Between an arm's wrist block and its last reducer we need a part that carries the reducer in front and its motor behind. Take z = 0 as the wrist block's front face, with z forward on the tool axis.

The block is 74 mm square with 17 mm corners. It has a 57 mm bore and four M4 threads on a 77 mm circle at 45°. The motor's flange face lies at z = -5: 40 mm square, 30 mm pilot, four screws M3 on 46 mm at 45°. The reducer's face lies at z = 3.5: 55 mm case, twelve M3 screws on 49 mm, and a 40 mm face O-ring that needs a flat, unbroken land. The motor shaft drives the reducer's input rigidly, so both must be concentric.

Loads are 7 N m of bending from the payload and 12 N m of torque. A 4 mm gauge must find the tool's zero at the +y edge. We build 500 a year.

With no flexible coupling, any offset between motor and reducer bends the shaft. So I mill the part from 6061-T6 and bore the 55 mm reducer recess and the 30 mm motor pilot in one clamping.

The plate is 7 mm thick with a 5 mm spigot behind. The recess is 3.5 mm deep, so 8.5 mm of metal remains between the two drive faces. Both sets of M3 threads go right through it. The motor's threads at 45° fall midway between two of the reducer's, which leaves over 3 mm between holes, and the O-ring runs inside them all.

The outline is 75 mm square with 17 mm corners, 0.5 mm proud of the block all round. The corner screws sink into 4.2 mm counterbores, with 2.8 mm under their heads. A notch 4 mm wide in the +y edge takes the gauge. Outer edges are broken by 0.5 mm for the hands that change tools.

The model, in CadQuery:

```python
"""J6 plate."""

import cadquery as cq

GAUGE = 4  # at each axis's zero a gauge of this width enters a pair of holes or notches across the joint
FIT, LEAD_IN = 0.03, 0.5  # clearance of a pilot in its bore; chamfer at both
BREAK = 0.5  # chamfer on the cut edges that a hand meets
CLEAR = {3: 3.4, 4: 4.5, 5: 5.5, 6: 6.6, 8: 9, 10: 11, 12: 13.5}

# bolt circles: pcd, count, thread, start
SERVO_100_PILOT, SERVO_100_BOLTS = 30, (46, 4, 3, 45)
GEAR_J6_D, GEAR_J6_CASE_BOLTS = 55, (49, 12, 3, 0)

NOSE = 74
NOSE_R = 17
WRIST_BORE = 57
J6_PLATE, J6_SPIGOT, J6_RECESS, J6_PLATE_BOLTS = 7, 5, 3.5, (77, 4, 4, 45)

plate = (
    cq.Workplane("XY")
    .box(NOSE + 1, NOSE + 1, J6_PLATE, centered=(True, True, False))
    .edges("|Z")
    .fillet(NOSE_R)
    .faces("|Z")
    .edges()
    .chamfer(BREAK)
)

spigot = (
    cq.Workplane("XY")
    .circle((WRIST_BORE - FIT) / 2)
    .extrude(-J6_SPIGOT)
    .faces("<Z")
    .edges()
    .chamfer(LEAD_IN)
)

# motor pilot and reducer seat, each with its lead-in
pilot_r, reducer_r = SERVO_100_PILOT / 2, GEAR_J6_D / 2
bores = (
    cq.Workplane("XZ")
    .polyline([
        (0, -J6_SPIGOT),
        (pilot_r + LEAD_IN, -J6_SPIGOT),
        (pilot_r, -J6_SPIGOT + LEAD_IN),
        (pilot_r, J6_PLATE - J6_RECESS),
        (reducer_r, J6_PLATE - J6_RECESS),
        (reducer_r, J6_PLATE - LEAD_IN),
        (reducer_r + LEAD_IN, J6_PLATE),
        (0, J6_PLATE),
    ])
    .close()
    .revolve(360, (0, 0, 0), (0, 1, 0))
)

part = plate.union(spigot).cut(bores)
top = cq.Workplane("XY", origin=(0, 0, J6_PLATE))

# corner screws
pcd, count, thread, start = J6_PLATE_BOLTS
part = (
    part.copyWorkplane(top)
    .polarArray(pcd / 2, start, 360, count)
    .cboreHole(CLEAR[thread], 7.5, 4.2)
)

# tapped holes for the reducer and the motor
for pcd, count, thread, start in (GEAR_J6_CASE_BOLTS, SERVO_100_BOLTS):
    part = part.copyWorkplane(top).polarArray(pcd / 2, start, 360, count).hole(thread)

# zero notch, in line with the tool flange's pin hole
result = (
    part.copyWorkplane(top)
    .center(0, NOSE / 2)
    .slot2D(2 * GAUGE, GAUGE, 90)
    .cutBlind(-J6_RECESS)
)
```
